Design the piece that ties a gloved finger, 19.9 mm across at its first segment, to a measuring link beside it. With the finger's axis as datum, the link is a flat bar 5.6 mm wide and 1.8 mm thick whose outer face lies 13.7 mm to the side, with a 0.1 mm flex on its inner face and a tapped M1.6 hole on its middle line, used with a washer whose 3.6 mm hub, 0.85 mm long, stops on the bar. The finger moves the link with about 0.2 N both ways, thinner fingers must be followed too, the piece stays on the stretch knit when the link is taken off for washing, and 600 a year are needed.

With only 0.2 N to carry, comfort and a sure hold on the knit matter more than strength. I print it in PA12 with the ring lying in the layers, so that the ring flexes along them and not across.

It is a C with a 19.6 mm bore, 0.15 mm a side closer than the gloved finger, and open over 80 degrees at the back so that it can spring. The wall grows from 1.0 mm on the far side to 1.4 mm at the link. Its 9 mm width spreads the pressure.

A clasp alone would lose a thin finger, so two pairs of 1 mm holes take stitches into the knit, one pair at each side of the finger's pad. The stretched knit then pulls the link both ways.

A hook slips over the bar from the back. Its 2.1 mm slot leaves 0.3 mm for play and the flex. The washer's hub passes through a 3.8 mm hole in the hook's 0.9 mm outer wall, so the screw can't crush the nylon.

The model, in CadQuery:

```python
"""Wide cuff."""

import math
import cadquery as cq

SHORT_WEB = 0.8
HEAD_T = 0.5
COLLAR_T = 0.3
MAGNET_SUNK = 0.1
AIR_GAP, CHIP_T, BOARD_T, BEDDING, COVER_T = 0.5, 0.9, 0.6, 0.1, 0.3
BAR_W = 5.6
BAR_T = 1.8
WIDE_CUFF = (19.6, 9, 8)  # bore, width, clip
CUFF_WALL, CUFF_SWELL = 1, 0.2  # the wall grows by the swell at the pad, and by twice as much at the clip
CUFF_OPENING = 40
TACK_D, TACK_PITCH, TACK_ASIDE = 1, 2.4, 48  # a pair of stitch holes at each side of the pad
CLIP_WALL = 0.9
CLIP_BRIDGE = 1.4
CLIP_PLAY = 0.3
CLIP_PAD = 1.9
CUFF_HUB_D = 3.6


def head_depth(web):
    return web + COLLAR_T + HEAD_T


def ledge_depth(web):
    return head_depth(web) - MAGNET_SUNK + AIR_GAP + CHIP_T


def housing_depth(web):
    return ledge_depth(web) + BOARD_T + BEDDING


def offset_for(bore):
    """From the outer face of a link's bar to the middle of the cuff on it."""
    return bore / 2 + COVER_T + housing_depth(SHORT_WEB)


def add_clip(cuff, bore, length, offset_to_bar, side):
    """Gives the cuff in hand the clip that hooks over its link's bar from the back, with a hole for its washer's hub."""
    back, top = BAR_W / 2 + CLIP_BRIDGE, offset_to_bar + CLIP_WALL
    outline = [(-CLIP_PAD, bore / 4), (back, bore / 4), (back, top), (-BAR_W / 2, top), (-BAR_W / 2, offset_to_bar), (BAR_W / 2, offset_to_bar),
               (BAR_W / 2, offset_to_bar - BAR_T - CLIP_PLAY), (-CLIP_PAD, offset_to_bar - BAR_T - CLIP_PLAY)]
    hook = cq.Workplane("YZ").polyline([(side * y, z) for y, z in outline]).close().extrude(length / 2, both=True)
    hub = cq.Workplane("XY", origin=(0, 0, offset_to_bar)).circle(CUFF_HUB_D / 2 + 0.1).extrude(CLIP_WALL)
    return cuff.union(hook).cut(hub)


def pierce_tacks(cuff, bore, at, side):
    """Gives the cuff in hand its stitch holes: a pair at each side of the finger's pad."""
    tacks = (
        cq.Workplane("XY")
        .pushPoints([(at + way * TACK_PITCH / 2, 0) for way in (-1, 1)])
        .circle(TACK_D / 2)
        .extrude(bore / 2 + 2 * CUFF_WALL)
    )
    for aside in (TACK_ASIDE, -TACK_ASIDE):
        cuff = cuff.cut(tacks.rotate((0, 0, 0), (1, 0, 0), side * (90 + aside)))
    return cuff


bore, width, clip = WIDE_CUFF
side = 1

gap = bore * math.tan(math.radians(CUFF_OPENING))
opening = (
    cq.Workplane("YZ")
    .polyline([(0, 0), (side * bore, -side * gap), (side * bore, side * gap)])
    .close()
    .extrude(width, both=True)
)
part = (
    cq.Workplane("YZ")
    .center(0, CUFF_SWELL)
    .circle(bore / 2 + CUFF_WALL + CUFF_SWELL)
    .extrude(width / 2, both=True)
    .cut(opening)
)
part = add_clip(part, bore, clip, offset_for(bore), side)
part = part.cut(cq.Workplane("YZ").circle(bore / 2).extrude(width, both=True))
part = pierce_tacks(part, bore, 0, side)

result = part
```
